Two of these plates, joined by a spine, form the moving magnet track of an ironless linear motor and return its flux. x runs along the travel and y across it, from the plate's centre.
- Magnets on the inner face: 12 of 16 x 35 x 3.5 mm, pitch 20.25 mm, y -24 to 11. Gap field 0.74 T.
- The plates attract each other with 1.5 kN (0.74² / 2µ₀ × 6720 mm²). Coils run 0.5 mm from the magnets; 0.4 mm must remain.
- Spine: y 15.5 to 23.5, M3 threads at y 19.5, 25 mm pitch, x ±112.5 at the ends.
- Carriage: channel 49 mm wide; M3 screws at x ±7.5, y -16.5 and 13.5 reach 3 mm into the upper plate.
- Optical sensors, 41 mm either side of mid-travel, see the lower plate by reflection and must lose it at 81 mm off centre.
- 4.5 mm of room below the lower plate's inner face.
- 600 a year.

Flux sets the thickness. Half a magnet's width feeds each side, so 3.5 mm of steel carries 0.74 × 8 / 3.5 = 1.7 T. At 3 mm it would be 2.0 T, close to saturation.

The same thickness resists the pull. The magnets' centre lies 22 mm from the spine, so the bending stress is 1500 × 22 / 498 = 66 MPa. The open edge bends in by an estimated 0.07 mm, which leaves 0.43 mm of air.

The sensors set the length: 41 + 81 = 122 mm from centre to end, or 244 mm. The width of 48 mm leaves 0.5 mm on each side in the channel.

A flat plate of mild steel is cut by laser, drilled, and ground on both faces to keep the gap even. Nickel plating stops rust and reflects the sensors' light. The spine's screws are countersunk, as the upper plate lies against the carriage. The four M3 threads go through, and their screws end 0.5 mm short of the inner face. One drawing serves both plates.

The part in CadQuery (millimetres):

```python
"""Yoke plate."""

import cadquery as cq

CLEAR = {3: 3.4}
SINK = {3: 6.7}

YOKE_L = 244
YOKE_W = 48
YOKE_T = 3.5
SPINE_Y, SPINE_XS = 19.5, [(i - 4.5) * 25 for i in range(10)]
TRACK_SCREWS = [(x, y) for x in (-7.5, 7.5) for y in (-16.5, 13.5)]

UNDERSIDE = cq.Plane(origin=(0, 0, 0), xDir=(1, 0, 0), normal=(0, 0, -1))  # local y points to -Y

plate = cq.Workplane("XY").box(YOKE_L, YOKE_W, YOKE_T, centered=(True, True, False))

# spine screws
plate = (
    plate.copyWorkplane(cq.Workplane(UNDERSIDE))
    .pushPoints([(x, -SPINE_Y) for x in SPINE_XS])
    .cskHole(CLEAR[3], SINK[3], 90)
)

# magnet track
plate = (
    plate.copyWorkplane(cq.Workplane(UNDERSIDE))
    .pushPoints([(x, -y) for x, y in TRACK_SCREWS])
    .hole(3)
)

result = plate
```
